The pole tops the post of a free-standing showroom stand for an 18 kg wearable robot, and people grip it with both hands to steady the stand, pushing sideways with up to 60 N at its top, which is a little more than tips the stand. It stands in the post's 28.2 mm bore, where three M8 screws cross post and pole fore and aft at 40, 58 and 88 mm below the post's top, and at least 250 mm must stay free above the post for the hands. A stock plug chosen to suit the pole closes its upper end; the pole is handled daily indoors, and 100 are needed a year.

The post's bore and the grip length settle most of this piece. A 28 mm tube slips into the 28.2 mm bore, and 422 mm of it leaves 310 mm above the post and 112 mm inside. The lower end is then 24 mm past the lowest screw.

With 60 N at the top, the bending moment at the post's mouth is 60 × 0.31 = 19 N m. A 1.5 mm wall gives a section modulus of 785 mm³, so the stress is 24 MPa, which 304 stainless bears easily.

The tube is sawn from stock and cross-drilled 8.1 mm through both walls for the M8 screws. Polished stainless needs no coating that hands could wear off. A plug that sits in the bore leaves the upper rim bare, and square from the saw it could cut a hand, so its outer edge is rounded to 0.5 mm, a third of the wall. The burrs of saw and drill are taken off too; those around the cross holes would also catch in the post's bore, where the pole has only 0.2 mm of play.

The model, in build123d:

```python
"""Stand pole. z runs up from 72 below the post's top, and x fore and aft."""

import math
from build123d import *

POLE = (28, 1.5, -40, 382)
STAND_BOLTS = (14, 32)
STAND_KNOB = -16
RIM_R = 0.5  # the upper rim's outer edge, which the plug leaves bare to the hands; all other edges are deburred
CUT = Mode.SUBTRACT
ALONG = Plane.YZ  # sketched in y and z; depths run along x
CENTRE = [(0, 0)]


def grid(xs, ys):
    return [(x, y) for x in xs for y in ys]


def disc(d, places=CENTRE):
    with BuildSketch() as sketch:
        with Locations(*places):
            Circle(d / 2)
    return sketch.sketch


def corner(before, at, after):
    """A rounded corner (x, y, radius): where its arc starts, its middle, where it ends, and the angle that it turns through."""
    a, p, b = (Vector(*v[:2]) for v in (before, at, after))
    r, u, v = at[2] if len(at) > 2 else 0, (p - a).normalized(), (b - p).normalized()
    turn = math.atan2(u.cross(v).Z, u.dot(v))
    lead = r * abs(math.tan(turn / 2))
    return p - u * lead, p + (v - u).normalized() * (r / math.cos(turn / 2) - r) if r else None, p + v * lead, math.degrees(turn)


def outline(points):
    """A polygon; a third number rounds that corner."""
    arcs = [corner(points[k - 1], p, points[(k + 1) % len(points)]) for k, p in enumerate(points)]
    with BuildSketch() as sketch:
        with BuildLine():
            for k, (start, middle, end, _) in enumerate(arcs):
                if (start - arcs[k - 1][2]).length > 1e-6:
                    Line(arcs[k - 1][2], start)
                if middle is not None:
                    ThreePointArc(start, middle, end)
        make_face()
    return sketch.sketch


def pad(sketch, z0, z1, plane=Plane.XY, mode=Mode.ADD):
    extrude(plane.offset(z0) * sketch, z1 - z0, dir=plane.z_dir, mode=mode)


def pocket(sketch, z0, z1, plane=Plane.XY):
    pad(sketch, z0, z1, plane, CUT)


def turned(profile, plane=Plane.XY, mode=Mode.ADD):
    """Revolves (diameter, z) about the plane's z axis."""
    revolve(plane.location * (Plane.XZ * outline([(p[0] / 2, *p[1:]) for p in profile])), Axis(plane.origin, plane.z_dir), mode=mode)


def drilled(places, d, z0, z1, plane=Plane.XY):
    pocket(disc(d, places), z0, z1, plane)


def ring(bore, d, z0, z1):
    return [(bore, z0), (d, z0), (d, z1), (bore, z1)]


def tube(d, wall, z0, z1):
    return ring(d - 2 * wall, d, z0, z1)


with BuildPart() as pole:
    *below, rim, mouth = tube(*POLE)
    turned([*below, (*rim, RIM_R), mouth])
    drilled(grid([0], (*STAND_BOLTS, STAND_KNOB)), 8.1, -25, 25, ALONG)

result = pole.part
```
